Could you draw the hub that carries a magnet ring on the rear end of a motor shaft? A sensor reads the ring from 0.3 mm away, at up to 3,838 rpm. The ring's angle sets the motor's commutation, so the hub must go back at the same angle after service.

All in millimetres, z from the module's rear face, angles from +x:

- Shaft: end face at z 23, 45 outside with six flats 42 across from there to z 38, 33 bore. M3 threads on a 39 circle at 60, 180 and 300°, and a 3 mm dowel at 0° that stands out 2.5.
- Magnet ring: 64.5 x 50 x 1.5, glued on, its read face at z 17.4 and looking to the rear.
- A tube 32 across turns slowly inside, and another hub, 44 across, ends at z 17.4.
- The brake surrounds the shaft from z 23.5, with a 50 bore that narrows to 46.5 at z 25.5.

Number needed: 600 a year.

The ring has to run flat and true, and the hub carries almost no load. Aluminium 6061-T6 is enough, turned from a slice of bar and then drilled.

A 45 bore, 2 deep, centres the hub on the six arcs that the flats leave on the shaft, and a 2 mm web lies on the shaft's end. The skirt round that bore is 48.5 outside, so it runs inside the brake with 0.75 of air, and it ends 0.5 short of the step to 46.5. The ring is glued on a 49.97 seat, against a disc 1.5 thick and as wide as the ring.

The screw heads sit in a recess 45.5 across and end 0.6 inside the read face, clear of the other hub. The dowel's hole is 3.1, close enough to bring the commutation angle back. The gap to the sensor isn't adjusted here: the ring's height is fixed by the shaft's end, and the sensor has to be set to it.

The part in CadQuery (millimetres):

```python
"""Motor encoder hub."""

import math
import cadquery as cq


def polar(radius, angle):
    return radius * math.cos(math.radians(angle)), radius * math.sin(math.radians(angle))


def bolt_circle(diameter, count, first=0):
    return [polar(diameter / 2, first + 360 * k / count) for k in range(count)]


RING_GLUE = 0.03
EDGE = 0.3
M3_CLEAR = 3.4
DOWEL_CLOSE = 3.1
JOURNAL_D = 45
SHAFT_BORE = 33
SHAFT_Z = 23
SHAFT_PCD = 39
HUB_SCREWS, HUB_DOWEL = bolt_circle(SHAFT_PCD, 3, 60), [polar(SHAFT_PCD / 2, 0)]  # the dowel keeps the commutation angle
PILOT_Z = 21.5
TRACK_D = 64.5
TRACK_BORE = 50
TRACK_T = 1.5
MOTOR_HUB_D, MOTOR_HUB_RECESS, MOTOR_HUB_WEB_Z, MOTOR_HUB_TOP = 48.5, 45.5, 21, 25
HUB_DISC_T = 1.5
SPACER_L = 5
SHIM_T = 0.3
SENSOR_H, SENSOR_GAP = 0.9, 0.3  # a sensor reads its warm ferrite ring from 0.4 away at most
BOARD_Z = PILOT_Z - SHIM_T - SPACER_L
MOTOR_TRACK_Z = BOARD_Z + SENSOR_H + SENSOR_GAP
TRACK_SEAT_D = TRACK_BORE - RING_GLUE
MOTOR_HUB_OUTSIDE = [
    (TRACK_SEAT_D, MOTOR_TRACK_Z, EDGE), (TRACK_SEAT_D, MOTOR_TRACK_Z + TRACK_T),
    (TRACK_D, MOTOR_TRACK_Z + TRACK_T), (TRACK_D, MOTOR_TRACK_Z + TRACK_T + HUB_DISC_T, EDGE),
    (MOTOR_HUB_D, MOTOR_TRACK_Z + TRACK_T + HUB_DISC_T), (MOTOR_HUB_D, MOTOR_HUB_TOP, EDGE)]
MOTOR_HUB_INSIDE = [
    (MOTOR_HUB_RECESS, MOTOR_TRACK_Z, EDGE), (MOTOR_HUB_RECESS, MOTOR_HUB_WEB_Z),  # room for the screws' heads
    (SHAFT_BORE, MOTOR_HUB_WEB_Z, EDGE), (SHAFT_BORE, SHAFT_Z), (JOURNAL_D, SHAFT_Z), (JOURNAL_D, MOTOR_HUB_TOP, EDGE)]


def half_section(outside, inside):
    """Both outlines as points (radius, height), with their chamfers cut; the inner one runs back to the rear."""
    corners = outside + inside[::-1]
    points = [cq.Vector(c[0] / 2, c[1]) for c in corners]
    outline = []
    for k, (corner, point) in enumerate(zip(corners, points)):
        neighbours = (points[k - 1], points[(k + 1) % len(points)])
        cut = [point + (n - point).normalized() * corner[2] for n in neighbours] if len(corner) > 2 else [point]
        outline.extend((p.x, p.y) for p in cut)
    return outline


result = (
    cq.Workplane("XZ")
    .polyline(half_section(MOTOR_HUB_OUTSIDE, MOTOR_HUB_INSIDE))
    .close()
    .revolve(360, (0, 0), (0, 1))
    .copyWorkplane(cq.Workplane("XY", origin=(0, 0, MOTOR_HUB_TOP)))
    .pushPoints(HUB_SCREWS)
    .hole(M3_CLEAR)
    .pushPoints(HUB_DOWEL)
    .hole(DOWEL_CLOSE)
)
```
